Please design the front panel round the rotary control of a chocolate fountain. It shows three settings and covers the fixings.

Origin: where the control's axis meets the outside of the conical steel shell. There the shell's radius is 65.8 mm, and it widens upwards at 6.2°. The table is 38 mm below. Lower down, a cover rim of 61.5 mm radius must be cleared.

The knob is 31 mm across, with a hollow back 27 mm wide and 6 mm deep, and its back edge is 3.5 mm off the shell; its stem needs an 11 mm passage. Off is at the top, warm a quarter turn left, warm with flow a quarter turn right. Two M3 screws, 10 mm either side of the axis, run through 6.8 mm holes in the shell to a switch holder. The front of its plate is 12 mm behind the origin, and its two ends reach forward to the shell's inside. The screws must pinch the shell firmly. Keep 2 mm off the table. Live parts lie behind. Splashes get wiped off. 50,000 yearly.

The panel must fit a cone, hide two screws and stay readable round the knob. Moulded ABS in a V0 grade does this in one piece, with 2 mm walls that run back until they meet the cone.

Its front is curved to an 80 mm radius and stands 3 mm proud at the axis, so the knob clears it by 0.5 mm. The screw heads sit 0.8 mm deep in 6 mm pockets under the knob and reach 0.5 mm into its hollow. Bosses carry the screws through the shell and stop 11.7 mm behind the origin, 0.3 mm short of the holder. The screws therefore pinch the shell and do not just close boss on holder.

The marks are 0.4 mm deep: one line at the top, one at the left, two at the right. All lie outside the knob's 15.5 mm radius. The outline widens downwards and ends in a notched skid, 2.6 mm above the table.

The model, in FreeCAD:

```python
"""Control panel."""

from math import atan, degrees, hypot, radians, tan
import FreeCAD as App
import Part
from FreeCAD import Vector

WALL = 2
DRAFT = 1
CLEAR_3 = 3.4
Z_SHELL = 16
Z_RING = 127.5
SHELL_R0 = 63.4
SHELL_R1 = 75.5
SHELL_H = Z_RING - Z_SHELL
LEAN = degrees(atan((SHELL_R1 - SHELL_R0) / SHELL_H))
COVER_R1 = 61.5
Z_KNOB = 38
PANEL_TOP, PANEL_BOTTOM, PANEL_PROUD, PANEL_BACK, PANEL_CURVE = (14.5, 25), (29.5, -28.5), 3, -12, 80
SKID_W, SKID_H, NOTCH_W, SKID_POCKET = 30, 7, 7, 9
MARK_R = 18.5
PANEL_BOSS = 10
PANEL_SEAT = 1.6
BOSS_D = 6.4
STEM_HOLE = 11
HOLDER_DEPTH = 12
PANEL_DRAW = 0.3


def on_shell(angle, z):
    """A frame on the shell's outside: z points out of it, y up along it."""
    place = Vector(0, -SHELL_R0 - (z - Z_SHELL) * tan(radians(LEAN)), z)
    turn = App.Placement(Vector(), App.Rotation(Vector(0, 0, 1), angle + 90))
    return turn * App.Placement(place, App.Rotation(Vector(1, 0, 0), 90 + LEAN))


PANEL = on_shell(-90, Z_KNOB)


def peg(d, height, draft=DRAFT):
    """A drafted boss or core pin from z = 0 to height, d across at its tip."""
    root = d / 2 + abs(height) * tan(radians(draft))
    return Part.makeCone(root, d / 2, abs(height), Vector(), Vector(0, 0, height))


def housing():
    """The housing's outside, in the panel's frame."""
    outside = Part.makeCone(SHELL_R0, SHELL_R1, SHELL_H, Vector(0, 0, Z_SHELL))
    bottom = min(outside.Faces, key=lambda face: face.CenterOfMass.z)
    outside = outside.makeFillet(4, bottom.Edges)
    height = 2 * Z_KNOB - 20
    outside = outside.fuse(Part.makeCylinder(COVER_R1 + 0.3, height, Vector(0, 0, -height / 2)))
    outside.Placement = PANEL.inverse()
    return outside


def panel_front(proud):
    cylinder = Part.makeCylinder(PANEL_CURVE, 100).rotated(Vector(), Vector(1, 0, 0), -90)
    return cylinder.translated(Vector(0, -50, proud - PANEL_CURVE))


def section(corners, inset, z):
    """A closed wire at z, inset from counterclockwise corners (x, y, radius); inner corners turn round."""
    points = []
    for i, (x, y, radius) in enumerate(corners):
        corner = Vector(x, y, z)
        last, following = corners[i - 1], corners[(i + 1) % len(corners)]
        before = (corner - Vector(last[0], last[1], z)).normalize()
        after = (Vector(following[0], following[1], z) - corner).normalize()
        n1 = Vector(-before.y, before.x, 0)
        n2 = Vector(-after.y, after.x, 0)
        miter = (n1 + n2) * (1 / (1 + n1.dot(n2)))
        if radius == 0 and before.cross(after).z > 0:
            points.append([corner + miter * inset])
        else:
            centre = corner + miter * radius
            middle = (n1 + n2).normalize()
            points.append([centre + n * (inset - radius) for n in (n1, middle, n2)])
    edges = []
    for i, bend in enumerate(points):
        if len(bend) == 3:
            edges.append(Part.Arc(*bend).toShape())
        edges.append(Part.LineSegment(bend[-1], points[(i + 1) % len(points)][0]).toShape())
    return Part.Wire(edges)


def drafted(corners, top):
    """A solid up to top that narrows from its corners at PANEL_BACK; its lowest 1 mm, inside the housing, is left out."""
    wires = [section(corners, (z - PANEL_BACK) * tan(radians(DRAFT)), z) for z in (PANEL_BACK + 1, top)]
    return Part.makeLoft(wires, True, True)


def panel_outline(inset=0):
    (x1, y1), (x0, y0) = PANEL_TOP, PANEL_BOTTOM
    slope = (x0 - x1) / (y1 - y0)
    shift = inset * hypot(1, slope)
    x0, x1 = x0 - slope * inset - shift, x1 + slope * inset - shift
    y0, y1 = y0 + inset, y1 - inset
    return [(-x0, y0, 0), (x0, y0, 0), (x1, y1, 4 - inset), (-x1, y1, 4 - inset)]


def panel_block():
    """The panel's outline with the notched skid under it, drafted from behind."""
    y0 = PANEL_BOTTOM[1]
    outline = panel_outline()
    skid = [
        (-SKID_W / 2, y0, 0),
        (1.5 - SKID_W / 2, y0 - SKID_H, 2),
        (-NOTCH_W / 2, y0 - SKID_H, 0),
        (-NOTCH_W / 2, y0 - SKID_H + 2.5, 0),
        (NOTCH_W / 2, y0 - SKID_H + 2.5, 0),
        (NOTCH_W / 2, y0 - SKID_H, 0),
        (SKID_W / 2 - 1.5, y0 - SKID_H, 2),
        (SKID_W / 2, y0, 0),
    ]
    return drafted(outline[:1] + skid + outline[1:], PANEL_PROUD + 1)


y0 = PANEL_BOTTOM[1]
panel = panel_block().common(panel_front(PANEL_PROUD))
front = max(panel.Faces, key=lambda face: face.CenterOfMass.z)
panel = panel.makeFillet(1, [edge for edge in front.Edges if edge.CenterOfMass.y > y0 + 1])

hollow = [panel_outline(WALL)]
for side in (-1, 1):
    x = side * SKID_POCKET
    hollow.append(
        [
            (x - 3.5, y0 - SKID_H + WALL, 0),
            (x + 3.5, y0 - SKID_H + WALL, 0),
            (x + 3.5, y0, 0),
            (x - 3.5, y0, 0),
        ]
    )
for corners in hollow:
    panel = panel.cut(drafted(corners, PANEL_PROUD).common(panel_front(PANEL_PROUD - WALL)))
panel = panel.cut(housing())
panel = panel.cut(
    Part.makeBox(
        NOTCH_W + 0.6,
        SKID_H,
        3,
        Vector(-(NOTCH_W + 0.6) / 2, y0 - SKID_H - 0.5, PANEL_PROUD - 2.5),
    )
)

# for two screws behind the knob; the bosses stop short of the switch holder, so that the shell is pinched
for x in (-PANEL_BOSS, PANEL_BOSS):
    panel = panel.fuse(peg(BOSS_D - 0.4, PANEL_DRAW - HOLDER_DEPTH - 1).translated(Vector(x, 0, 1)))
    panel = panel.cut(
        peg(CLEAR_3 - 0.2, HOLDER_DEPTH + PANEL_SEAT, 0.6).translated(Vector(x, 0, -HOLDER_DEPTH))
    )
    panel = panel.cut(Part.makeCylinder(3, PANEL_PROUD, Vector(x, 0, PANEL_SEAT)))
panel = panel.cut(Part.makeCylinder(STEM_HOLE / 2, 40, Vector(0, 0, -20)))

# marks: off, heat, heat and flow
for x, y in [(0, MARK_R), (-MARK_R, 0), (MARK_R - 1, 0), (MARK_R + 0.8, 0)]:
    mark = Part.makeBox(0.8, 3.2, PANEL_PROUD + 1, Vector(x - 0.4, y - 1.6, 0))
    panel = panel.cut(mark.cut(panel_front(PANEL_PROUD - 0.4)))

result = panel.removeSplitter()
Part.show(result)
```
